The shaft carries a propeller and the bell of an outrunner motor. Heights are from the motor's mounting face.

- Two ball bearings, 12 mm bore: 3 to 11 mm and 21 to 29 mm, with a sleeve between their inner rings. A washer and an M5 screw clamp them from below.
- Bell: 15 mm bore, from 31 to 38 mm, held from beneath by four M3 screws on a 24 mm circle, which reach 5 mm beyond it.
- Propeller: seat at 53 mm, 4.4 mm thick, 10 mm pilot, four M4 x 16 screws on a 23 mm circle. A 3 mm disc lies on top.

The bell delivers up to 8 N m, at up to 5,000 rpm, and the propeller pulls, or on half of the motors pushes, with up to 210 N. Crews may refit the screws and disc without the propeller. It runs in rain. 480 a year.

Torque enters at the bell and leaves at the propeller, so I join these two directly with a 30 mm hub. The M3 screws bear 8 / 0.012 / 4 = 167 N each, and the slender journal below carries no drive torque.

The shaft is turned from 303 stainless, which resists rain and cuts cleanly. Journal, bell seat and hub come from one chucking, so they run true to each other. The journal is 12.005 mm. It ends 0.3 mm short of the lower bearing's face, and the washer therefore clamps the inner rings against the shoulder at 29 mm. The bell's seat is 15.03 mm, for a light press.

The hub is 15 mm high. With the propeller off, the M4 screws go 13 mm deep and still end inside it, clear of the bell. The two screw circles are turned 45° to each other. The 9.95 mm pilot stops 0.5 mm below the propeller's top, so the disc presses on the propeller.

CAD program (CadQuery, mm):

```python
"""Rotor shaft. Journal, seat for the bell's cap, propeller hub and pilot in one. The propeller's screws end in the hub, with or without the propeller."""

import math
import cadquery as cq

TOWER_H = 29
BEARING_BORE = 12
BEARING_W = 8
BEARING_Z = (3, TOWER_H - BEARING_W)
JOURNAL_D = BEARING_BORE + 0.005
END_GAP = 0.3
END_THREAD = 11
CAP_TOP = 38
SEAT_D, SEAT_PRESS, CAP_PCD, HUB_THREAD = 15, 0.03, 24, 6.5
HUB_D, HUB_TOP = 30, 53
PROP_PILOT, PROP_PCD = 10, 23  # the usual propeller seat: 10 mm pilot, four M4 on 23 mm
PROP_HUB_T = 4.4
PILOT_PLAY, SHAFT_TOP = 0.05, HUB_TOP + PROP_HUB_T - 0.5


def polar(r, angle):
    return r * math.cos(math.radians(angle)), r * math.sin(math.radians(angle))


def circle_of_four(pcd):
    return [polar(pcd / 2, a) for a in (45, 135, 225, 315)]


def turned(points):
    """The half section of a round piece, from (radius, z)."""
    return cq.Workplane("XZ").polyline(points).close()


CAP_SCREWS = [polar(CAP_PCD / 2, a) for a in (0, 90, 180, 270)]

end, seat, pilot, top = BEARING_Z[0] + END_GAP, (SEAT_D + SEAT_PRESS) / 2, (PROP_PILOT - PILOT_PLAY) / 2, SHAFT_TOP
half = turned([(0, end), (JOURNAL_D / 2 - 0.5, end), (JOURNAL_D / 2, end + 0.5), (JOURNAL_D / 2, TOWER_H), (seat - 0.3, TOWER_H),
               (seat, TOWER_H + 0.5), (seat, CAP_TOP), (HUB_D / 2, CAP_TOP), (HUB_D / 2, HUB_TOP - 0.3), (HUB_D / 2 - 0.3, HUB_TOP),
               (pilot, HUB_TOP), (pilot, top - 0.5), (pilot - 0.5, top), (0, top)])
end_hole = cq.Workplane("XY", origin=(0, 0, end)).circle(5 / 2).extrude(END_THREAD)
hub = cq.Workplane("XY", origin=(0, 0, CAP_TOP))
cap_holes = hub.pushPoints(CAP_SCREWS).circle(3 / 2).extrude(HUB_THREAD)
prop_holes = hub.pushPoints(circle_of_four(PROP_PCD)).circle(4 / 2).extrude(HUB_TOP - CAP_TOP)

shaft = half.revolve(360, (0, 0, 0), (0, 1, 0)).cut(end_hole).cut(cap_holes).cut(prop_holes)

result = shaft
```
